On the left of the crane model's superstructure a stair leads up to a platform, and its open side needs a railing. Sizes are from the slewing axis (x rearward) and the ground (z up).

- Lower landing: x 7 to 15, z 50.5 to 51.8.
- Stair: rises from (15, 55) to (26, 73).
- Platform: x 26 to 59.5, z 73 to 74.3.

All three end in one upright plane. The platform's edge has two open slots, 3.2 mm long and 2.6 mm deep, through its full thickness, at x 32 and 54.

The top rail should be at least 22 mm above the platform, to look right at 1:50. Above z 55 keep behind x 8, because the operator's cab tilts back there. Fingers will knock it. Pale colour, 3,000 a year.

All the edges lie in one plane, so stair rail, platform rail and side strings can be a single flat ABS moulding, 1.2 mm thick. One piece lines itself up, where separate posts would each need a hole and a steady hand.

A 2.2 mm string follows landing, stair and platform along their edges. Above it, posts at x 26 and 58.8 carry the top rail at z 99, about 25 mm over the platform. They are 1.8 mm wide up to z 93, where a knock bends them most. Two middle rails and the stair's own loop are 1.1 mm bars. The loop's foremost point is x 13.2, clear of the cab.

Two tenons, 3 × 1.3 mm and 2.5 mm long, enter the platform's slots and are glued. They stand square to the railing, so the tool still opens in one direction.

CAD program (CadQuery, mm):

```python
"""Handrail. x and z are the brief's; y 0 is the plane of the platform's edge, 30 mm left of the slewing axis."""

import math

import cadquery as cq

BAR = 1.1
PLATFORM_Z = 73
STAIR = ((15, 55), (26, 73))
TENON_XS = (32, 54)
DEPTH = 1.2


def stroke(width, *points, bend=0):
    """A bar of even width along the points."""
    if len(points) == 2:
        (x0, z0), (x1, z1) = points
        scale = width / 2 / math.hypot(x1 - x0, z1 - z0)
        dx, dz = (z1 - z0) * scale, (x0 - x1) * scale
        corners = [(x0 + dx, z0 + dz), (x1 + dx, z1 + dz), (x1 - dx, z1 - dz), (x0 - dx, z0 - dz)]
        return cq.Workplane("XZ").polyline(corners).close().extrude(DEPTH)
    path = cq.Wire.makePolygon([(x, 0, z) for x, z in points]).fillet(bend)
    return cq.Workplane("XZ").add(path.offset2D(width / 2)).toPending().extrude(DEPTH)


front, rear, top = STAIR[1][0], 58.8, 99
bars = [
    stroke(2.2, (4, 50), (14, 50), (14, 55.5), (25.3, 73.6), (58.6, 73.6), bend=1.3),
    stroke(BAR, (front, 74), (front, top), (rear, top), (rear, 74), bend=2.5),
    stroke(BAR, (front, 96), (21.3, 88), (21.3, 84), (front, 84), bend=1.5),
    stroke(BAR, (18.2, 62.5), (13.8, 66), (13.8, 75), (18.5, 81.5), (21.8, 79), (21.8, 74), (23.8, 71.5), bend=1.5),
    stroke(BAR, (14.5, 65.3), (21.8, 75)),
    stroke(BAR, (42.5, 83), (42.5, 91)),
    *[stroke(BAR, (front, z), (rear, z)) for z in (83, 91)],
    *[stroke(1.8, (x, 74), (x, 93)) for x in (front, rear)],
]

# tenons, let into the platform
tenons = (
    cq.Workplane("XZ")
    .pushPoints([(x, PLATFORM_Z + 1.3 / 2) for x in TENON_XS])
    .rect(3, 1.3)
    .extrude(-2.5)
)

result = bars[0]
for bar in bars[1:]:
    result = result.union(bar)
result = result.union(tenons)
```
